A toy bird's nodding head is a 37.5 mm core between two outer plates, and this is the left plate, 400 a year. It is glued flat to the core and shares the core's crown line. Two 4 mm dowels stand 4.25 mm out of the core, 89.5 mm ahead of the pivot and 22 above it, and 25.5 ahead and 28 above. The plate swings on a fixed 8 mm peg whose head sits 8.5 mm out from the glue face. If a child forces the beak, the peg presses on the plate with 265 N. The head has to be light, because the toy's wheels lift it by floor grip alone. It is painted, handled and chewed, and the finished head must stay within 140 × 75 mm in side view.

Pine suits a plate that is mostly there for its shape. At about 29 cm³ it weighs some 14 g, nearly a third less than in maple. It is 8 mm thick, which leaves 0.5 mm under the peg's head and gives a bearing stress of 265 / (8 × 8) = 4.1 MPa. The grain runs along the beak, so the long tip does not break off across it.

The outline, the 8.5 mm pivot hole and the two dowel holes are cut from the glue face in one set-up, which keeps them in register. The dowel holes are 4.1 mm wide and 5 mm deep. They leave 3 mm of wood outside, so no dowel shows. The plate is then turned over for a 3.5 mm bevel round the outer edge, which takes the corner off for the child and slims the head to the eye.

The part in CadQuery (millimetres):

```python
"""Left head side, its glue face on z = 0; x runs back from the toy's front axle and y up from the floor."""

import math

import cadquery as cq

GLUE = 0.1  # room on the diameter of a glued dowel
SIDE_T = 8
SIDE_BEVEL = 3.5
EYE = (19.5, 141)  # the head's pivot
DOWELS = [(-70, 163), (-6, 169)]  # they locate the plate on the core
DOWEL_D = 4
DOWEL_DEPTH = 5
PIVOT_D = 8.5
HEAD = [
    (-87.5, 150.5, 4), (-59, 160, 55), (-23.5, 148.5, 60),  # tip and edge of the upper beak
    (-1, 125.5, 50), (39.5, 119.5, 17), (34, 154.5, 30),  # cheek
    (9.5, 175.5, 95), (-24.5, 186, 60), (-59.5, 179.5, 85), (-79.5, 164.5, 20),  # crown and ridge
]


def outline(corners):
    """A closed polyline with each corner (x, y, radius) rounded."""
    points = [cq.Vector(x, y, 0) for x, y, _ in corners]
    sketch = cq.Workplane("XY")
    for i, (x, y, radius) in enumerate(corners):
        corner = points[i]
        back = (points[i - 1] - corner).normalized()
        ahead = (points[(i + 1) % len(points)] - corner).normalized()
        half = back.getAngle(ahead) / 2
        reach = radius / math.tan(half)
        start = corner + back * reach
        middle = corner + (back + ahead).normalized() * (radius / math.sin(half) - radius)
        end = corner + ahead * reach
        if i == 0:
            sketch = sketch.moveTo(start.x, start.y)
        else:
            sketch = sketch.lineTo(start.x, start.y)
        sketch = sketch.threePointArc((middle.x, middle.y), (end.x, end.y))
    return sketch.close()


side = outline(HEAD).extrude(SIDE_T)
side = side.faces(">Z").edges().chamfer(SIDE_BEVEL)
side = side.cut(
    cq.Workplane("XY").pushPoints([EYE]).circle(PIVOT_D / 2).extrude(SIDE_T)
)
side = side.cut(
    cq.Workplane("XY").pushPoints(DOWELS).circle((DOWEL_D + GLUE) / 2).extrude(DOWEL_DEPTH)
)

result = side
```
